Design the frame that carries all the thrust in a linear valve actuator: 500 N both ways, or 1,000 N by hand key, in wet, dusty plant rooms at 0 to 50 °C. With the spindle's axis as x/y origin and z from the jaws' underside, it joins 16 mm high neck jaws, whose faces lie at y ±8.5 when clamped (rear M5 screws at x ±35, z 8; pegs of 3 x 9.7 mm, 4 mm long, at x ±40.8, z 8), to a 15 mm guide bush, the drive nut's 14.94 mm journal above it in the same bore, a 28 mm thrust bearing at z 86.5 and a bearing plate at z 106.1 with M3 screws at ±26/±7.5, -15/72 and -15/98. It also holds 3 mm gear pins at -6.9/35.2, 3.4/51.1, 13.9/67.9 and 0/-26.4, a 3.9 mm pivot at -16.4/21.7, a 2.85 mm sliding rod at 16.0/87.6, a boot's 19.9 mm cuff, 6.5 mm anti-rotation forks from x ±25.1 and a gasketed cover at z 96.5, whose six 2.9 mm tapping screws enter from below at ±33/-34, -25/64, 25/48.5 and ±26/105.5, and it stops the motor's pinion at 0.2/90.4 from slipping down past z 96; 50,000 a year.

The frame must keep seven gear axes in line while up to 1,000 N passes from bearing to jaws. I make tray and legs as one A380 die casting, which 50,000 a year pays for, and cut seats, bores and post tops in one set-up so that the gear spacing does not depend on the casting.

Each leg takes 500 N. Flange, web and rail have about 160 mm², so direct stress is 500 / 160 = 3 MPa. The thrust acts well inside the leg and bends it, so the section is 23.5 mm deep. The rail is 6 mm wide and leaves the fork 0.25 mm each side.

The feet's front faces stand at y = -7.9. The front jaw therefore meets the neck with 0.6 mm to spare, and the feet take no clamping force. Gear pins press into 2.97 mm bores. Six posts carry the plate, tapped M3 for 8.5 mm. A 22 mm bead keeps the boot's cuff on its 20.5 mm collar.

CAD program (CadQuery, mm):

```python
"""Base."""

from math import copysign, cos, degrees, radians, sin, tan
import cadquery as cq

NOSE = -45
STEP_END = 45
TAIL = 113.5
HOOD_X = 41.5
BULGE_X = 43
BULGE_Y = 16.5
MODULE_X = 33
FACET_X = 26.5
BELLY = 80
RIM = 96.5
NOSE_RISE = 3.5
TAIL_RISE = 1.5
WALL = 2
CAST_WALL = 3
LIP_TOP = RIM + 2.2
BUTTON_TRAVEL = 4
LEG_X, FLANGE_X, RAIL_X, LEG_Y, RAIL_Y, WEB_Y, LEG_TOP = 49, 45, 25.5, 11, 3, 2, 109
RAIL_WIDTH, FOOT_X, FOOT_Y, FOOT_TOP = 4, 27.5, 8.5, 17.5
POCKET_Z, POCKET_PITCH, POCKETS = 23.5, 9.5, 6
JAW_HEIGHT = 16
NECK_BITE = 0.6
CLAMP_THREAD = 11
JAW_SCREW_X = 35
PEG_X = 40.8
HUB_END = 75
REST = 86.5
JOURNAL_D = 15
COLLAR_D = 20.5
PLATE_Z = 106.1
PIN_D = 3
PIN_GRIP = 0.03
PIN_Z = 83.2
SHORT_PIN_Z = 87
HIGH_REST = 93.5
ROD_GUIDE = 92.3
PIVOT_D = 4
PIVOT_Z = 82.5
PIVOT_TOP = 85.7
ROD_Z = 88.5
PINION_Z = 96.5
MESHES = [(0.8, 14, 54, 127), (0.6, 15, 40, 55), (0.6, 18, 45, 57), (0.6, 18, 48, 58), (0.6, 18, 48, 84), (0.5, 14, 50, 170)]
SOCKET_MESH = (0.8, 12, 54, -90)


def next_axis(at, mesh):
    module, pinion, wheel, bearing = mesh
    distance = module * (pinion + wheel) / 2
    return at[0] + distance * cos(radians(bearing)), at[1] + distance * sin(radians(bearing))


AXES = [(0, 0)]
for mesh in MESHES:
    AXES.append(next_axis(AXES[-1], mesh))
SPINDLE, OVERRIDE, SLOW, MIDDLE, FAST, RELEASE, MOTOR = AXES
SOCKET = next_axis(SPINDLE, SOCKET_MESH)
PLATE_SCREWS = [(-26, -7.5), (26, -7.5), (-26, 7.5), (26, 7.5), (-15, 72), (-15, 98)]
NOSE_SCREWS = [(-33, -34), (33, -34)]
MODULE_SCREWS = [(-25, 64), (25, 48.5), (-26, 105.5), (26, 105.5)]
SCREW_SEAT = 94
POST_THREAD = 8.5


def rect(x0, x1, y0, y1, r=0):
    return [(x0, y0, r), (x1, y0, r), (x1, y1, r), (x0, y1, r)]


def both_sides(half):
    return half + [(-x, *rest) for x, *rest in reversed(half)]


def four_sides(quarter):
    return both_sides([(x, -y, *r) for x, y, *r in reversed(quarter) if y] + quarter)


def inset(corners, by, least=1.2):
    points, moved = [cq.Vector(*c[:2]) for c in corners], []
    for k, (x, y, *r) in enumerate(corners):
        a, b = (points[k] - points[k - 1]).normalized(), (points[(k + 1) % len(points)] - points[k]).normalized()
        step = (a + b) * (by / (1 + a.dot(b)))
        radius = max(r[0] - (by if a.cross(b).z > 0 else -by), least) if any(r) else 0
        moved.append((x - step.y, y + step.x, radius))
    return moved


RIM_PLAN = both_sides([(FACET_X, NOSE), (HOOD_X, NOSE + 2.5, 3.5), (HOOD_X, -BULGE_Y), (BULGE_X, 2 - BULGE_Y), (BULGE_X, BULGE_Y - 2), (HOOD_X, BULGE_Y),
                       (HOOD_X, STEP_END, 3.5), (MODULE_X, STEP_END, 1), (MODULE_X, TAIL, 3.5)])
LIP_PLAN = inset(both_sides([*RIM_PLAN[:2], *[(x, 0.85 * y) for x, y in RIM_PLAN[2:6]], RIM_PLAN[6], (MODULE_X, STEP_END), (MODULE_X, TAIL - 0.3, 3.5)]), WALL + 0.1)


def bends(corners):
    """Each corner (x, y, radius) as a list of points: the sharp corner, or its arc's start, middle, end and centre."""
    points, found = [cq.Vector(*c[:2]) for c in corners], []
    for k, (x, y, *r) in enumerate(corners):
        bend = [points[k]]
        if any(r):
            a, b = (points[k] - points[k - 1]).normalized(), (points[(k + 1) % len(points)] - points[k]).normalized()
            half_turn = a.getAngle(b) / 2
            reach = r[0] * tan(half_turn)
            inward = (b - a).normalized()
            centre = points[k] + inward * (r[0] / cos(half_turn))
            bend = [points[k] - a * reach, centre - inward * r[0], points[k] + b * reach, centre]
        found.append(bend)
    return found


def outline(ring, height, plane):
    """A flat face within a ring of bends, at a height above the plane."""
    ring = [[(p.x, p.y) for p in bend[:3]] for bend in ring]
    path = cq.Workplane(plane).workplane(offset=height).moveTo(*ring[0][-1])
    for bend in ring[1:] + ring[:1]:
        path = path.lineTo(*bend[0])
        if len(bend) > 1:
            path = path.threePointArc(*bend[1:])
    return cq.Face.makeFromWires(path.wire().val())


def pad(corners, start, end, draft, plane="XY"):
    """An outline extruded from start to end along the plane's normal; it narrows by the draft on its way."""
    frame = cq.Plane.named(plane)
    near, far = bends(corners), bends(inset(corners, abs(end - start) * tan(radians(draft)), 0))

    def band(a, b, c, d):
        """A closed wire with a and b at the start, c and d at the end."""
        points = [(a.x, a.y, start), (b.x, b.y, start), (c.x, c.y, end), (d.x, d.y, end)]
        return cq.Wire.makePolygon([frame.toWorldCoords(p) for p in points], close=True)

    faces = [outline(near, start, plane), outline(far, end, plane)]
    for k, (low, high) in enumerate(zip(near, far)):
        faces.append(cq.Face.makeFromWires(band(near[k - 1][:3][-1], low[0], high[0], far[k - 1][:3][-1])))
        if len(low) > 1:  # a rounded corner is part of a cone
            first, last, centre = low[0] - low[3], low[2] - low[3], low[3]
            way = copysign(1, first.cross(last).z)
            wedge = cq.Solid.revolve(
                band(centre, low[0], high[0], centre),
                [],
                degrees(first.getAngle(last)),
                frame.toWorldCoords((centre.x, centre.y, 0)),
                frame.toWorldCoords((centre.x, centre.y, way)),
            )
            faces += [f for f in wedge.Faces() if f.geomType() == "CONE"]
    return cq.Workplane(obj=cq.Solid.makeSolid(cq.Shell.makeShell(faces)))


def turned(profile, places=((0, 0),)):
    """A profile of (diameter, z), revolved about an upright axis at each place."""
    corners = [(0, profile[0][1]), *[(d / 2, z) for d, z in profile], (0, profile[-1][1])]
    solid = cq.Workplane("XZ").polyline(corners).close().revolve(360, (0, 0, 0), (0, 1, 0)).val()
    spots = [at if isinstance(at, cq.Location) else cq.Location((at[0], at[1], 0)) for at in places]
    return cq.Workplane().newObject([solid.moved(spot) for spot in spots])


def boss(d, start, end, places=((0, 0),), draft=0):
    return turned([(d, start), (d - 2 * abs(end - start) * tan(radians(draft)), end)], places)


def along_y(x, z):
    return cq.Location((x, 0, z), (-90, 0, 0))


def above(plane, offset=0):
    """A block that fills the space above a plane."""
    return cq.Workplane(plane).workplane(offset=offset).box(300, 300, 50, centered=(True, True, False))


BELLY_PLANES = [cq.Plane(cq.Location((0, 0, BELLY), (rise, 0, 0))) for rise in (-NOSE_RISE, TAIL_RISE)]


def tray():
    """The base's tray. Sides and belly lean away from the die's parting at y = 0."""
    plans = [[(FACET_X, NOSE), (HOOD_X, NOSE + 2.5), (HOOD_X + 0.5, 0)], [(HOOD_X + 0.5, 0), (HOOD_X, STEP_END)], [(MODULE_X + 1.2, 0), (MODULE_X, TAIL)]]
    whole = cq.Workplane()
    for k, plan in enumerate(plans):
        tub = pad(both_sides(plan), RIM, BELLY - 1, 1).intersect(above(BELLY_PLANES[k > 0]))
        tub = tub.edges().filter(
            lambda e: e.Center().z < RIM - 1 and abs(e.Center().y) > 2 and not abs(abs(e.Center().x) - FACET_X) < 1
        ).fillet(3.5)
        whole = whole.union(tub)
    return whole


def tray_room(wall=CAST_WALL):
    room = pad([(x, y, 2.5 if r else 1.2) for x, y, r in inset(LIP_PLAN, wall - 1.85)], LIP_TOP, BELLY, 1.5)
    for belly in BELLY_PLANES:
        room = room.intersect(above(belly, wall))
    floor = room.faces().filter(lambda f: f.normalAt().z < -0.5)
    return floor.edges().filter(lambda e: abs(e.Center().y) > 1).fillet(1.5)


def leg():
    """The right leg: flange, web, guide rail, a row of pockets, and a foot with a socket for each jaw's peg."""
    part = (
        pad([(FLANGE_X - 1, 0), (FLANGE_X + 1, 0), (LEG_X, 6), (LEG_X, RIM + 1), (FLANGE_X, RIM + 1), (FLANGE_X, 6)], 0, LEG_Y, 2, "XZ")
        .union(pad(rect(RAIL_X + 1, FLANGE_X + 1, 10, BELLY + 1), 0, WEB_Y, 3, "XZ"))
        .union(pad(rect(37, FLANGE_X + 1.5, 10, RIM + 1), 0, 3.3, 3, "XZ"))
        .union(pad([(RAIL_X, JAW_HEIGHT + 0.4), (RAIL_X + RAIL_WIDTH, JAW_HEIGHT + 0.4), (RAIL_X + RAIL_WIDTH, BELLY + 1), (RAIL_X - 5, BELLY + 1), (RAIL_X, BELLY - 3, 4)],
                   0, RAIL_Y, 3, "XZ"))
    )
    for z in (POCKET_Z + k * POCKET_PITCH for k in range(POCKETS)):
        part = part.cut(pad(rect(38, FLANGE_X, z - 3, z + 3, 1.6), 3.3, 1.5, 20, "XZ"))
        part = part.union(boss(4, -2, 1 - LEG_Y, [along_y(FLANGE_X + 0.5, z + POCKET_PITCH / 2)], 8))  # gusset
    part = part.mirror("XZ", union=True)
    for face in (FOOT_Y - NECK_BITE, -FOOT_Y):  # the front face stands back, so that the front jaw meets the valve's neck first
        part = part.union(pad([(FOOT_X, 0, 1), (FLANGE_X + 0.8, 0), (FLANGE_X + 0.8, FOOT_TOP), (FOOT_X, FOOT_TOP, 2)], 0, face, 2, "XZ"))
        for pocket in (rect(PEG_X - 2, PEG_X + 2, 3, JAW_HEIGHT - 3, 1), rect(30.5, 37, 1.5, 4, 1), rect(30.5, 37, 12, 15.3, 1)):
            part = part.cut(pad(pocket, face, copysign(1.5, face), 4, "XZ"))
    return part


JAW_HOLES = [along_y(side * JAW_SCREW_X, JAW_HEIGHT / 2) for side in (-1, 1)]

case_screws = NOSE_SCREWS + MODULE_SCREWS

# the room, less the hub, posts and bosses that stand in it
room = (
    tray_room()
    .cut(boss(28, REST, BELLY, draft=-3))
    .cut(boss(7, REST, BELLY, [SLOW, MIDDLE], -3))
    .cut(boss(7, PIVOT_TOP, BELLY, [OVERRIDE], -3))
    .cut(boss(6, HIGH_REST, BELLY, [FAST, SOCKET], -2))
    .cut(boss(6, ROD_GUIDE, BELLY, [RELEASE], -2))
    .cut(boss(4.5, PINION_Z - 0.5, BELLY, [MOTOR], -2))  # keeps the pinion on the motor's shaft
)
for x, y in case_screws:
    out_x, out_y = copysign(10, x), 0 if 0 < y < 100 else copysign(10, y)
    post = pad(four_sides([(10.6, 5.6 + abs(out_y) / 2, 5)]), RIM, BELLY, -2)
    room = room.cut(post.translate((x + out_x / 2, y + out_y / 2, 0)))
room = room.cut(pad(rect(11.5, 32, NOSE - 1, NOSE + 7.5, 1.5), BELLY + 9, BELLY, -3))

horn = pad([(FLANGE_X + 0.4, -LEG_Y), (LEG_X - 0.4, -LEG_Y), (LEG_X, 0), (LEG_X - 0.4, LEG_Y), (FLANGE_X + 0.4, LEG_Y), (FLANGE_X, 0)], RIM, LEG_TOP, 1.5)

part = leg().mirror("YZ", union=True)
for side in (-1, 1):
    part = part.union(pad(rect(-BULGE_X - 0.5, BULGE_X + 0.5, BELLY - 0.5, RIM + 5, 3), 0, side * BULGE_Y, 1.5, "XZ"))
part = (
    part.cut(above("XY", RIM))
    .union(tray())
    .union(pad(LIP_PLAN, RIM, LIP_TOP, 3))  # the lip holds the gasket and centres the cover
    .union(horn)
    .union(horn.rotate((0, 0, 0), (0, 0, 1), 180))
    .cut(room)
    .cut(pad(rect(14, 26, BELLY - 2, BELLY + 6, 1.2), -NOSE, -NOSE - 5, 4, "XZ"))  # notch under the nose
    .union(turned([(21, HUB_END), (22, HUB_END + 1), (22, HUB_END + 2), (COLLAR_D, HUB_END + 2.5), (COLLAR_D, BELLY + 1)]))  # collar for the boot
    .union(boss(6.2, PLATE_Z, BELLY + 2.7, PLATE_SCREWS, -1.2))
    .cut(boss(7.4, SCREW_SEAT, BELLY, case_screws, -2.5))
    .cut(boss(3.4, RIM, SCREW_SEAT, case_screws, -3))
    .cut(boss(JOURNAL_D, HUB_END, REST))
    .cut(boss(PIN_D - PIN_GRIP, PIN_Z, HIGH_REST, [SLOW, MIDDLE, FAST]))
    .cut(boss(PIN_D - PIN_GRIP, SHORT_PIN_Z, HIGH_REST, [SOCKET]))
    .cut(boss(PIN_D - PIN_GRIP, ROD_Z - BUTTON_TRAVEL - 0.5, ROD_GUIDE, [RELEASE]))
    .cut(boss(PIVOT_D, PIVOT_Z, PIVOT_TOP, [OVERRIDE]))
    .cut(boss(3, PLATE_Z, PLATE_Z - POST_THREAD, PLATE_SCREWS))
    .cut(boss(2.5, PLATE_Z, PLATE_Z - POST_THREAD - 1.5, PLATE_SCREWS))
    .cut(boss(5, FOOT_Y, FOOT_Y - CLAMP_THREAD, JAW_HOLES))
    .cut(boss(4.2, FOOT_Y, -FOOT_Y, JAW_HOLES))
)

result = part
```
